- Travels 29 mm along a gripper's lead screw and pulls both fingers shut through side links.
- Datum: screw axis; z = 0 at the link pins; x toward the fingers.
- Screw: Tr9x1.5, right hand, greased stainless steel. At the lowest point of travel its thread starts at z 5.4, above a plain neck.
- Guide rods: 3 mm, at y = ±13.5; they stop rotation and rocking.
- Link pins: 3 mm, along y, at x = ±20. The link plates leave 4.4 mm between them.
- Pull on the links: 440 N downward, 550 N peak, shared by both pins; 5 mm/s under load, 44 mm/s free.
- Room: the cranks' eyes sweep in to x = ±6.0. Overhead there is a bearing at z 14.2, with ears from z 11.2 beyond y ±6.5. At the lowest point of travel, fixed parts within x ±13 reach up to z 3.0, and four screw heads, 5.5 mm across at (±9.3, ±9.3), up to z 5.3; from x ±13 to ±24.2 they reach z −4.0, and further out they stand higher.
- 400 a year.

This piece slides on steel at its thread, rods and pins, so I make all of it from phosphor bronze: bored and threaded in a slice of bar, then milled to a cross.

The body is 11 mm wide, which leaves the passing crank eyes 0.5 mm. It starts at z 3.2. Its threaded boss, 12 mm long, rises between the overhead ears to z 13.7. Both mouths are countersunk 1 mm to remove feather edges, and about 9 mm of thread carries. With 0.7 mm of flank depth that is some 110 mm², so 550 N presses with 5 MPa. At the lowest point of travel the nut's lower end hangs over the screw's neck and about 7.5 mm carries: some 90 mm², and 6 MPa.

The rod eyes are reamed over 7.5 mm, which resists rocking when one finger meets the work first. The ears are 4 mm thick for 0.2 mm of play each side. An ear's thinnest section lies about 6 mm from the pin and is 4.5 mm high; the peak of 275 N bends it with about 120 MPa. Wide webs blend the arms' roots into the body.

The part in build123d (millimetres):

```python
"""Drive nut. Bronze nut with two ears for the drive links and two long reamed eyes for the guide rods. The cranks' eyes pass its sides by 0.5,
and its threaded boss rises between the top seat's ears. Below the links' way, wide webs blend each arm's root into the body.
Both mouths are countersunk past the thread's root, so that its end turns leave no feather edge"""

import math
from build123d import *

def polar(start, length, angle, across=0):
    """The point that lies length from start at that angle, and across to the left of that line."""
    c, s = math.cos(math.radians(angle)), math.sin(math.radians(angle))
    return start[0] + length * c - across * s, start[1] + length * s + across * c


def heading(a, b):
    return math.degrees(math.atan2(b[1] - a[1], b[0] - a[0]))


def tangent(point, centre, radius, side):
    """Where a line from point touches a circle; side 1 lies anticlockwise of the point."""
    return polar(centre, radius, heading(centre, point) + side * math.degrees(math.acos(radius / math.dist(point, centre))))


ORIGIN = (0, 0)
E = (14.8, 133.3)  # inner link on the housing
CARRIER_L, CARRIER_ANGLE = 23, -43.4
A = polar(E, CARRIER_L, CARRIER_ANGLE)
ARM_L = 22
ARM_ANGLE = 158
ARM_W = 4
EYE_R = 3.5
LINK_L = 17
EAR_X = 20
LINK_PIN_D = 3


def nut_height(swing):
    x, z = polar(A, ARM_L, ARM_ANGLE + swing)
    return z - math.sqrt(LINK_L**2 - (EAR_X - x) ** 2)


H = (EAR_X, nut_height(0))
LEAD_IN = 0.3
RUNNING = 0.03
PUSH_FIT = 0.01
LEAD = 1.5
FLANK = 15
THREAD_TIP = 0.5
RUNOUT_Z = 85
RUNOUT_L = 2.5
NUT_MINOR, NUT_MAJOR, NUT_W, NUT_L, NUT_LOW, NUT_HIGH, NUT_ARM_HIGH, NUT_ROOT_X, NUT_KNEE_X = 7.5, 9.3, 11, 34, 3.2, 13.7, 9, 11.5, 14.5
NUT_BOSS_L, NUT_EYE_HIGH, NUT_WEB_R, NUT_WEB_HIGH, NUT_SINK = 12, 10.7, 5.2, 6, 1
ROD_Y = 13.5
ROD_D = 3
WING_CORNER = 2.2
DOWN, UP = (Align.CENTER, Align.CENTER, Align.MAX), (Align.CENTER, Align.CENTER, Align.MIN)


def front(point, y):
    """A place at (x, z) on a face that looks toward -y."""
    return Plane((point[0], y, point[1]), z_dir=(0, -1, 0))


def top(point, z):
    return Plane((*point, z), z_dir=(0, 0, 1))


def bottom(point, z):
    return Plane((*point, z), z_dir=(0, 0, -1))


def both(point):
    return [point, (-point[0], point[1])]


def at(sketch, *points):
    """The sketch's corners at these points."""
    return [v for v in sketch.vertices() if any(math.dist((v.X, v.Y), p) < 0.01 for p in points)]


def hole(place, d, depth, lead=LEAD_IN):
    with Locations(place):
        Cylinder(d / 2, depth, align=DOWN, mode=Mode.SUBTRACT)
        if lead:
            Cone(d / 2, d / 2 + lead, lead, align=DOWN, mode=Mode.SUBTRACT)


def thread_groove(root_r, open_r, tip, start, turns):
    """The turns of a right-hand trapezoidal groove that passes +x at height start."""
    half = tip / 2 + abs(open_r - root_r) * math.tan(math.radians(FLANK))
    with BuildPart(mode=Mode.PRIVATE) as one_turn:
        with BuildLine():
            path = Helix(LEAD, LEAD, (root_r + open_r) / 2)
        with BuildSketch(Plane.XZ):
            Polygon((root_r, -tip / 2), (open_r, -half), (open_r, half), (root_r, tip / 2), align=None)
        sweep(path=path, is_frenet=True)
    return [Pos(0, 0, start + k * LEAD) * one_turn.part for k in range(turns)]


RODS = [(0, -ROD_Y), (0, ROD_Y)]
NUT_THREAD_START = NUT_LOW + (RUNOUT_Z + RUNOUT_L - H[1] - NUT_LOW) % LEAD - 2 * LEAD

grooves = thread_groove(NUT_MAJOR / 2, NUT_MINOR / 2 - 0.3, THREAD_TIP, NUT_THREAD_START, math.ceil((NUT_HIGH - NUT_THREAD_START) / LEAD) + 1)
with BuildPart() as nut:
    for blend, high in (WING_CORNER, NUT_ARM_HIGH), (NUT_WEB_R, NUT_WEB_HIGH):
        with BuildSketch(Plane.XY.offset(NUT_LOW)) as cross:
            SlotOverall(NUT_L, NUT_W, rotation=90)
            Rectangle(2 * NUT_ROOT_X, ARM_W)
            fillet([v for v in cross.vertices() if abs(abs(v.X) - NUT_W / 2) < 0.01 and abs(v.Y) < ARM_W / 2 + 0.01], blend)
        extrude(amount=high - NUT_LOW)
    with BuildSketch(Plane.XZ) as ears:
        ear, knee, root = (EAR_X, 0), (NUT_KNEE_X, NUT_LOW), (NUT_ROOT_X, NUT_ARM_HIGH)
        Polygon((0, NUT_LOW), knee, tangent(knee, ear, EYE_R, 1), tangent(root, ear, EYE_R, -1), root, (0, NUT_ARM_HIGH), align=None)
        with Locations(ear):
            Circle(EYE_R)
        fillet(at(ears, knee), WING_CORNER)
        mirror(about=Plane.YZ)
    extrude(amount=ARM_W / 2, both=True)
    with BuildSketch(Plane.XY.offset(NUT_LOW)):
        SlotOverall(NUT_L, NUT_W, rotation=90)
    extrude(amount=NUT_EYE_HIGH - NUT_LOW)
    with Locations((0, 0, NUT_LOW)):
        Box(NUT_W, NUT_BOSS_L, NUT_HIGH - NUT_LOW, align=UP)
    for point in both(ear):
        hole(front(point, -ARM_W / 2), LINK_PIN_D + PUSH_FIT, ARM_W)
    for point in RODS:
        hole(top(point, NUT_EYE_HIGH), ROD_D + RUNNING, NUT_EYE_HIGH - NUT_LOW)
    for mouth in top(ORIGIN, NUT_HIGH), bottom(ORIGIN, NUT_LOW):
        hole(mouth, NUT_MINOR, NUT_HIGH - NUT_LOW, NUT_SINK)
    for groove in grooves:
        add(groove, mode=Mode.SUBTRACT)

result = nut.part
```
